An ultrasonic ranger has to look forward from a servo horn and pan 90 degrees each way on an indoor robot car, 2,000 of which are built a year. The datum is the pan axis at the bracket's seat: the horn offers M1.6 screws at x ±10 and a centre screw with a 4 mm head that is driven from above, a flexible ribbon rises about 27 mm behind the axis, and there is 41.5 mm of height. The ranger, about 8 g, is a 46 x 21 mm board with M1.6 holes 42 x 17 mm apart and two 16 mm cans, 26 mm apart and 12 mm long; from the cans' centre line a row of four solder tails at 2.5 mm pitch lies 8 mm above, and a 10 x 3.6 mm crystal 7 mm below, both on the front.

The load is only a few grams, so 2.5 mm acrylic is ample, and it insulates the ranger's solder joints. The bracket is laser-cut flat and bent once, hot, to an inside radius of 2.5 mm. A 28 mm window across the bend leaves two 11 mm straps to heat.

The upright is 50 mm wide and 41.5 mm high. The ranger sits behind it with its cans through 16.5 mm holes, and two slots clear the tails and the crystal so that the board lies flat. The cans' centre is 16 mm above the seat, which puts the board's lower edge 0.5 mm above the bend.

In the foot, a 5 mm hole lets the horn's screw and its driver through, between the two 2 mm holes for the horn. The foot's rear corners are cut off. Left square they would swing at a radius of 31 mm and strike the ribbon; cut, they stay within 26 mm.

The model, in build123d:

```python
"""Head bracket."""

from build123d import *

HEIGHT = 125
DECK_T, DECK_GAP, LOWER_Z = 3, 40, 17
LOWER_TOP = LOWER_Z + DECK_T
UPPER_Z = LOWER_TOP + DECK_GAP
UPPER_TOP = UPPER_Z + DECK_T
HORN_TOP = 17.5
HORN_SCREW_X = 10
FOOT_SPACER = 3  # between horn and foot
HEAD_Z = UPPER_TOP + HORN_TOP + FOOT_SPACER
HEAD_H = HEIGHT - HEAD_Z
HEAD_W, HEAD_T, FACE_Y = 50, 2.5, -12.5
BEND_R = HEAD_T
BEND_OUT = BEND_R + HEAD_T
RELIEF_W = 28
EYE_Z, EYE_PITCH, EYE_D = 16, 26, 16
RANGER_HOLES = (42, 17)
RANGER_PLUG_Z = 8
CRYSTAL_Z = -7


def both_sides(points):
    return [(s * x, y) for x, y in points for s in (1, -1)]


def head_face():
    """The upright leg above the bend, seen from the front: x across, y up."""
    side = [(HEAD_W / 2, BEND_OUT), (HEAD_W / 2, HEAD_H), (22.5, HEAD_H), (15.5, HEAD_H - 3.7), (11, HEAD_H - 3.7), (11, HEAD_H - 2.2)]
    with BuildSketch() as face:
        Polygon(*side, *[(-x, y) for x, y in reversed(side)], align=None)
        fillet(face.vertices().group_by(Axis.Y)[-1], 1)
        with Locations((0, EYE_Z)):
            with GridLocations(EYE_PITCH, 0, 2, 1):
                Circle(EYE_D / 2 + 0.25, mode=Mode.SUBTRACT)
            with GridLocations(*RANGER_HOLES, 2, 2):
                Circle(0.9, mode=Mode.SUBTRACT)
        with Locations((0, EYE_Z + RANGER_PLUG_Z)):
            Rectangle(10.5, 3.5, mode=Mode.SUBTRACT)  # clears the socket's solder tails
        with Locations((0, EYE_Z + CRYSTAL_Z)):
            SlotOverall(11, 4.2, mode=Mode.SUBTRACT)  # clears the crystal
        with Locations(*both_sides([(7.2, HEAD_H - 6)])):
            Circle(1, mode=Mode.SUBTRACT)
    return face.sketch


def head_foot():
    """The level leg behind the bend."""
    side = [(HEAD_W / 2, FACE_Y + BEND_OUT), (HEAD_W / 2, 7), (15, 18)]
    with BuildSketch() as foot:
        Polygon(*side, *[(-x, y) for x, y in reversed(side)], align=None)
        Circle(2.5, mode=Mode.SUBTRACT)  # lets a driver reach the horn's screw
        with Locations(*both_sides([(HORN_SCREW_X, 0)])):
            Circle(1, mode=Mode.SUBTRACT)
    return foot.sketch


face, foot = head_face(), head_foot()
with BuildPart() as bracket:
    with BuildSketch(Plane.YZ):
        with Locations((FACE_Y + BEND_OUT, BEND_OUT)):
            Circle(BEND_OUT)
            Circle(BEND_R, mode=Mode.SUBTRACT)
            Rectangle(BEND_OUT, BEND_OUT, align=Align.MAX, mode=Mode.INTERSECT)
    extrude(amount=HEAD_W / 2, both=True)
    Box(RELIEF_W, HEAD_W, HEAD_H, mode=Mode.SUBTRACT)
    extrude(foot, amount=HEAD_T, dir=(0, 0, 1))
    extrude(Plane.XZ.offset(-FACE_Y) * face, amount=HEAD_T, dir=(0, 1, 0))

result = bracket.part
```
